An instrument box of 100 g hangs under each foam wing of a drone on M3 screws that pass right through the wing. This part lines the hole of each front screw, so that the screw can be tightened.

- From the underside of the screw's washer, on top of the wing, to the upper face of the box's lid: 18 mm.
- Washer: 7 mm outside, 3.2 mm hole.
- Hole through the foam: 6.2 mm. Round it, in the top of the wing, is a recess 18.4 mm across, its floor 18 mm above the lid.
- Tightening force: about 300 N.
- The foam starts to crush at roughly 1 MPa.
- In a 10 g shock the box pulls down with 10 N; assume that one screw takes it all.
- It stays in the wing when the box is taken off.
- Two per wing, 16 a year.

Tightened straight onto foam, the washer would press with 300 N on 30 mm², or 10 MPa, and sink in. The bush therefore runs the full 18 mm from washer to lid, and the clamping force passes through plastic only. With a 6 mm outside and a 3.3 mm hole it has 19.7 mm² of section, so it sees 15 MPa, which solid PETG stands.

The box's own pull has to reach the foam somewhere. A flange 18 mm across and 1.5 mm thick gives 226 mm² of bearing, and 10 N on that is 0.04 MPa. The flange also gives the glue a broad face, so the bush stays in the wing when the screw comes out.

A recess with its floor 18 mm above the lid is too shallow for the flange: the bush would sit 1.5 mm too high and end 1.5 mm short of the lid, and the screw would press the flange into the foam with 300 N on 226 mm², or 1.3 MPa, and crush it. I have therefore asked the wing's designer to cut the recess 1.5 mm deeper, to 16.5 mm above the lid, before the bushes are glued in. The bush is drawn for that depth: its flange lies on the recess floor while its lower end stands on the lid.

I print it standing on its flange and filled solid. It needs no support that way, and the clamping force presses the layers together.

The part in build123d (millimetres):

```python
"""Front bush."""

from functools import cache
from build123d import *

ADD = Mode.ADD
CUT = Mode.SUBTRACT
EMITTER_AT = (332, -637, -2)
EMITTER_SPOTS = {58: 16, -58: 4}  # the level of the washer on top of the wing, front and rear
BUSH_D, BUSH_FLANGE = 6, (18, 1.5)  # every bolt through the foam bears on a glued bush


def discs(d, *centres):
    with BuildSketch() as s:
        with Locations(*(centres or [(0, 0)])):
            Circle(d / 2)
    return s.sketch


def extrude_z(sketch, z0, z1, mode=ADD):
    extrude(Plane.XY.offset(z0) * sketch, z1 - z0, dir=(0, 0, 1), mode=mode)


def bush(length):
    with BuildPart() as part:
        extrude_z(discs(BUSH_FLANGE[0]), -BUSH_FLANGE[1], 0)
        extrude_z(discs(BUSH_D), -length, 0)
        extrude_z(discs(3.3), -length, 0, CUT)
    return part.part


@cache
def make_front_bush():
    return bush(max(EMITTER_SPOTS.values()) - EMITTER_AT[2])


result = make_front_bush()
```
